- Holds a sunshade 1160 mm across, with aerials on it, above the body of a field robot.
- Heights are from the wheels' lowest point.
- Lower socket: bore 50.6, floor at 420, mouth at 518. An M8 bolt crosses it at 475, front to rear.
- Upper socket, under the shade: bore 50.6, mouth at 888.8, end at 948.8. An M8 bolt crosses it at 913.8, also front to rear.
- A rubber O-ring for a 50 mm shaft seals round the mast just above the lower socket's mouth.
- Someone may press on the shade's rim with 200 N, 580 mm from the axis.
- Aerial leads are tied to the outside.
- Rain, sun and mud splash.
- One for each robot, 20 a year.

Pressing on the rim bends the mast by 200 N × 0.58 m = 116 N m along its whole free length. A 50 × 2 mm tube has a section modulus of 3480 mm³, so the stress is 33 MPa. The wall could be thinner for strength alone, but 2 mm also gives the M8 bolts something to bear on.

I use polished stainless 304. The O-ring needs a smooth, rust-free surface, and the tube is left bare in the weather.

The piece is sawn to 528.8 mm, so it fills both sockets to their ends. Two 8.2 mm cross holes lie 55 and 493.8 mm from the lower end, in the same plane, and can be drilled in one setting. They sit inside the sockets, where the bending moment is already falling.

The model, in build123d:

```python
"""Mast. z = 0 is its lower end, 420 above the wheels' lowest point."""

from build123d import *

THIN = 1.21
TUBE_D = 50
TUBE_WALL = 2
MAST_FROM, MAST_BOLT_Z = 420, 475
CROWN_Z = 980
DOME_T = THIN
CANOPY_HUB_H = 90
CANOPY_SOCKET = 60
BOLT_HOLE = 8.2  # M8 cross bolts
CANOPY_BOLT = 65
CANOPY_Z = CROWN_Z - DOME_T
MAST_TO = CANOPY_Z - CANOPY_HUB_H + CANOPY_SOCKET


def pins(d, points, plane=Plane.XY, length=20):
    """Round bars through a plane, to cut holes with."""
    with BuildPart() as bars:
        with BuildSketch(plane):
            with Locations(*points):
                Circle(d / 2)
        extrude(amount=length / 2, both=True)
    return bars.part


def tube(d, wall, length):
    with BuildPart() as piece:
        with BuildSketch():
            Circle(d / 2)
            Circle(d / 2 - wall, mode=Mode.SUBTRACT)
        extrude(amount=length)
    return piece.part


MAST_HOLES = (MAST_BOLT_Z - MAST_FROM, CANOPY_Z - CANOPY_BOLT - MAST_FROM)

with BuildPart() as mast:
    add(tube(TUBE_D, TUBE_WALL, MAST_TO - MAST_FROM))
    add(pins(BOLT_HOLE, [(0, z) for z in MAST_HOLES], Plane.XZ, 2 * TUBE_D), mode=Mode.SUBTRACT)

result = mast.part
```
